Design the removable top of an indoor walking robot's electronics bay; ten a year. It must come off alone, without disturbing the lidar, and it carries the fan. Positions in mm from the body's centre, z up.
- Deck: top z 26.5, underside z 20.5. Its opening follows the half-plan (−103,0), (−88,23), (−50,40), (0,46), (50,40), (92,28), with 0.3 to spare. M2.5 threads at (−89,±28) and (96,±20) lie in recesses 2 deep and 6.4 wide.
- Lidar: a spinning turret, 70 across, at (−38,0), passes up through the lid. Its pulley at (−87,0) is 12 across and reaches z 34. It scans at z 48, and nothing may stand in that plane.
- Fan: 40 square, 10 thick, M2.5 holes on a 32 square, centred at (31,0), blowing through the lid.
- A plug reaches z 30.4 at (9,36), with its wires above it.

The pulley and the scan plane bracket the height. The roof's top is at z 38, 10 mm below the scan, and its underside at z 36 leaves 2 mm over the pulley. Printed PETG suits a curved shell at ten a year. It lies roof down in 0.1 mm layers, which keep the steps on the shallow tail ramp fine; ears and ramp need supports, which leave the ramp's outer face rougher than the roof.

The roof and the skirt are 2 mm thick, and the leaning flanks 1.5 to 1.9 mm, square to their faces. The skirt drops 6 mm into the deck's opening and locates the lid. Four ears, 2 mm thick, lie flush in the deck's recesses, so the screws are reached from above and no others have to be undone. A 72 mm hole leaves 1 mm round the turret, enough to lift the lid straight over it.

Above the fan an iris of eight slanted openings fills a 38 mm circle. Four holes on the 32 mm square hang the fan underneath.

The part in CadQuery (millimetres):

```python
"""Lid. With its four screws out it lifts off over the lidar's turret, and the fan comes with it."""

import math
import cadquery as cq

HIP_X = 111
HIP_Y = 70
M25_CLEAR = 2.9
DECK_TOP = 26.5
DECK_UNDER = 20.5
LID_TOP, LID_T, LID_RAMP, LID_TAIL = 38, 2, 56, 92
LID_BASE = [(-103, 0), (-88, 23), (-50, 40), (0, 46), (50, 40), (LID_TAIL, 28)]
LID_ROOF = [(-99.5, 0), (-85, 20.5), (-50, 36), (0, 40.5), (50, 32), (LID_TAIL, 17)]
LID_SCREWS = [(-89, 28, 127), (-89, -28, -127), (96, 20, 0), (96, -20, 0)]  # x, y, and the way that the ear points
EAR_W, EAR_T, EAR_ROOT, EAR_HOLE = 5.8, 2, 6, 3.1  # the lid's ears lie flush in the deck, under the screws' heads, with holes to ISO 273 coarse
IRIS_R, IRIS_BLADE, IRIS_SPOKE, IRIS_HOLES = 19, 10.5, 2.6, 8
FAN_X = 31
LIDAR_X = -38
TURRET_D = 70
TURRET_PLAY = 1
FAN_P = 32


def both_flanks(points):
    """The points of a lid outline from tail to tail, round the nose."""
    return [(x, -y) for x, y in points[:0:-1]] + points


def lid_outline(plane, points):
    """A boat's plan: round at the nose, cut square at the tail."""
    return plane.spline(both_flanks(points)).close()


def shrunk(points, wall):
    """The points of a lid outline, moved in by a wall."""
    around = both_flanks(points)
    chords = [0.0]  # the spline's parameter at each point
    for a, b in zip(around, around[1:]):
        chords.append(chords[-1] + math.dist(a, b))
    flank = cq.Edge.makeSpline([cq.Vector(x, y) for x, y in around], parameters=chords)
    moved = []
    for (x, y), chord in zip(points[:-1], chords[len(points) - 1:]):
        tangent = flank.tangentAt(chord, mode="parameter")
        moved.append((x + tangent.y * wall, y - tangent.x * wall))
    return moved + [(points[-1][0] - wall, points[-1][1] - wall * 0.75)]


def lid_hull(base, roof, depth):
    """A loft from the deck to the lid's top, with a straight skirt below it."""
    deck = cq.Workplane("XY", origin=(0, 0, DECK_TOP))
    upper = lid_outline(lid_outline(deck, base).workplane(offset=LID_TOP - DECK_TOP), roof).loft()
    skirt = lid_outline(cq.Workplane("XY", origin=(0, 0, DECK_TOP)), base).extrude(-depth)
    return upper.union(skirt)


slope = (LID_TOP - DECK_TOP) / (LID_TAIL - LID_RAMP)
room = lid_hull(shrunk(LID_BASE, LID_T), shrunk(LID_ROOF, LID_T), DECK_TOP).intersect(
    cq.Workplane("XZ")
    .polyline([
        (-HIP_X, 0),
        (HIP_X, 0),
        (HIP_X, LID_TOP - LID_T - slope * (HIP_X - LID_RAMP)),
        (LID_RAMP, LID_TOP - LID_T),
        (-HIP_X, LID_TOP - LID_T),
    ])
    .close()
    .extrude(HIP_Y, both=True)
)

lid = lid_hull(LID_BASE, LID_ROOF, DECK_TOP - DECK_UNDER)  # skirt in the deck's opening
lid = lid.cut(
    cq.Workplane("XZ")
    .polyline([
        (LID_RAMP - 3, LID_TOP + 3 * slope + 0.2),
        (LID_TAIL + 3, DECK_TOP - 3 * slope + 0.2),
        (LID_TAIL + 3, LID_TOP + 3),
    ])
    .close()
    .extrude(HIP_Y, both=True)
)

# Four round-ended tabs, each with a screw at its centre.
ear = (
    cq.Workplane("XY", origin=(0, 0, DECK_TOP - EAR_T))
    .moveTo(-EAR_ROOT, -EAR_W / 2)
    .lineTo(0, -EAR_W / 2)
    .threePointArc((EAR_W / 2, 0), (0, EAR_W / 2))
    .lineTo(-EAR_ROOT, EAR_W / 2)
    .close()
    .extrude(EAR_T)
)
for x, y, angle in LID_SCREWS:
    lid = lid.union(ear.rotate((0, 0, 0), (0, 0, 1), angle).translate((x, y, 0)))
lid = lid.cut(room)
lid = lid.cut(
    cq.Workplane("XY")
    .pushPoints([(x, y) for x, y, _ in LID_SCREWS])
    .circle(EAR_HOLE / 2)
    .extrude(DECK_TOP)
)

# the fan's iris and screws
apex = IRIS_BLADE - (IRIS_BLADE - IRIS_SPOKE) * math.sqrt(2)
blade = (
    cq.Workplane("XY", origin=(FAN_X, 0, LID_TOP))
    .polyline([
        (apex, -IRIS_BLADE),
        (apex + IRIS_R / 2, -IRIS_BLADE - IRIS_R / 2),
        (apex + IRIS_R, -IRIS_BLADE),
    ])
    .close()
    .extrude(-LID_T)
    .intersect(cq.Workplane("XY", origin=(FAN_X, 0, LID_TOP)).circle(IRIS_R).extrude(-LID_T))
)
for i in range(IRIS_HOLES):
    lid = lid.cut(blade.rotate((FAN_X, 0, 0), (FAN_X, 0, 1), i * 360 / IRIS_HOLES))
lid = lid.cut(
    cq.Workplane("XY", origin=(FAN_X, 0, LID_TOP))
    .rarray(FAN_P, FAN_P, 2, 2)
    .circle(M25_CLEAR / 2)
    .extrude(-LID_T)
)

# the lidar's turret
lid = lid.cut(
    cq.Workplane("XY", origin=(LIDAR_X, 0, LID_TOP))
    .circle(TURRET_D / 2 + TURRET_PLAY)
    .extrude(-LID_T)
)

result = lid
```
